A print head is pulled along its arm by a toothed belt, 6 mm wide with 2 mm pitch. This part joins both belt ends to the head. Datum: the arm's axis; x along it, y back, z up.

- The arm is 20 × 20. The belt runs in an open slot in its top, 7.2 wide; the belt's back is at z = 6.9.
- The head's rear face is at y = −20, with M3 threads at x = ±11.5, z = 23.
- The belt is tensioned to 25 N a strand, and the motor pulls with 62 N at stall.
- At the left end of travel the part must press a switch button at y = 5.6 to 8.6, z = 16 to 18, with a face at x = −16.
- The belt must go in and out by hand, with no loose pieces.
- The hot end is close by, so it stays warm. 400 a year.

The belt's own teeth can hold it. Each end turns up out of the slot round an 8 mm horn and lies with seven teeth in a toothed slit beside a central pillar. The slit is 0.8 mm wide, as narrow as the belt's back, so the teeth can't climb out. At stall one strand goes slack and the other carries the whole 62 N, so 62 / 7 = 9 N falls on a tooth. The belt slides in sideways from the rear, by hand, while the grip is off the arm. Once the grip is down, the walls of the arm's slot keep the belt in. To change the belt, slacken it, take out the flange's two screws and lift the grip 5 mm, until the belt under its horns clears the slot. The spinner on the feeder's motor hangs 2.4 mm above the pillar, so turn it first until the pillar can rise between two of its flags.

Two loose screws miss the brief, which allows no loose pieces. The flange's holes must become slots that reach 5 mm further down, with a pocket behind each in the deck's top, 6.5 wide, 4 long and 3.5 deep, for the screw's head. Then a key only slackens the screws, and the grip stays on them, raised, while the belt goes in or out by hand. The pockets raise the deck's bending stress to about 1.2 MPa, which is still little.

The horns are 6.2 mm wide and dip into the arm's slot with 0.5 mm each side. Above the arm lies a 7 mm deck, 1 mm clear of it, which joins a 5 mm flange screwed to the head. There the 62 N bends it with 62 × 15 = 930 N mm, under 1 MPa over its 32 mm width.

A finger at the left end presses the switch.

ABS, since the load is steady and the place warm. It is printed solid on its flange in 0.16 mm layers, so the nozzle traces every tooth. The horns' lower halves start in the air, 17 mm above the bed, and are printed on supports.

CAD program (CadQuery, mm):

```python
"""X belt grip."""

import cadquery as cq

CLEAR = {2: 2.1, 2.2: 2.4, 2.5: 2.9, 3: 3.4, 4: 4.5, 5: 5.5}  # clearance holes; from M2.5 up, ISO 273 medium
BELT_PITCH = 2
BELT_T = 0.8
PULLEY_R = 6.11
BELT_GROOVE, BELT_ROOM = (1.2, 0.2), 6.2  # in a grip: a groove's width and its middle below the lands; the width left for the belt
RAIL_12 = dict(w=12, h=7.5, pitch=25, sunk=4.5, top=13, under=3, block_w=27, block_l=47.4, holes=(20, 20), thread=3.5)
COLUMN_Y = 48
COLUMN_D = 20
COLUMN_FRONT = COLUMN_Y - COLUMN_D / 2
Z_PLATE_T = 3
Z_PLATE_Y = COLUMN_FRONT - RAIL_12["top"] - Z_PLATE_T
ARM_W = 20
ARM_Y = Z_PLATE_Y - ARM_W / 2
NOZZLE_Y = -24
HEAD_BACK = 16
GRIP_SCREWS = [(-11.5, 23), (11.5, 23)]
GRIP_HALF = 16
GRIP_TOP = 25
GRIP_PILLAR = 2
HORN_R = 4


def block(x, y, z):
    """A box between limits."""
    return cq.Workplane("XY", origin=(x[0], y[0], z[0])).box(x[1] - x[0], y[1] - y[0], z[1] - z[0], centered=False)


def rounds(span, spots, d):
    """Round bosses or holes over a span of the Y axis."""
    return cq.Workplane("XZ", origin=(0, span[0], 0)).pushPoints(spots).circle(d / 2).extrude(span[0] - span[1])


def belt_slit(width, run, land, back=1):
    """A slit for the ends of a GT2 belt, which go in sideways along the axis. It is as narrow as the belt's back, so the teeth can't leave their grooves."""
    slit = block(sorted((land, land + back * BELT_T)), width, run)
    grooves = [(land - back * BELT_GROOVE[1], along) for along in range(run[0] + 1, run[1], BELT_PITCH)]
    return slit.union(rounds(width, grooves, BELT_GROOVE[0]))


GRIP_Y, BELT_BACK = ARM_Y - NOZZLE_Y, PULLEY_R + BELT_T
HORN_X, HORN_Z = GRIP_PILLAR + BELT_T + HORN_R, BELT_BACK + HORN_R


def make_x_belt_grip():
    """Bridges the arm, whose axis lies at y = 36 here, 36 behind the origin and level with it. The belt's ends turn up out of the top slot round two horns, and each lies with seven teeth in a slit beside the pillar."""
    width, (low, deck) = (GRIP_Y - BELT_ROOM / 2, GRIP_Y + BELT_ROOM / 2), (11, 18)
    grip = (
        cq.Workplane("YZ", origin=(-GRIP_HALF, 0, 0))
        .polyline([(HEAD_BACK, low), (width[1], low), (width[1], deck), (HEAD_BACK + 5, deck), (HEAD_BACK + 5, 28), (HEAD_BACK, 28)])
        .close()
        .extrude(2 * GRIP_HALF)
        .union(block((-7, 7), (HEAD_BACK, width[1]), (deck, GRIP_TOP)))
        .union(block((-GRIP_HALF, -11), (width[1], GRIP_Y + 8), (low, deck)))  # a finger for the home switch
        .union(rounds(width, [(-HORN_X, HORN_Z), (HORN_X, HORN_Z)], 2 * HORN_R))
    )
    for side in (-1, 1):
        grip = grip.cut(belt_slit(width, (low, GRIP_TOP), side * GRIP_PILLAR, side))
    return grip.cut(rounds((HEAD_BACK, HEAD_BACK + 5), GRIP_SCREWS, CLEAR[3]))


result = make_x_belt_grip()
```
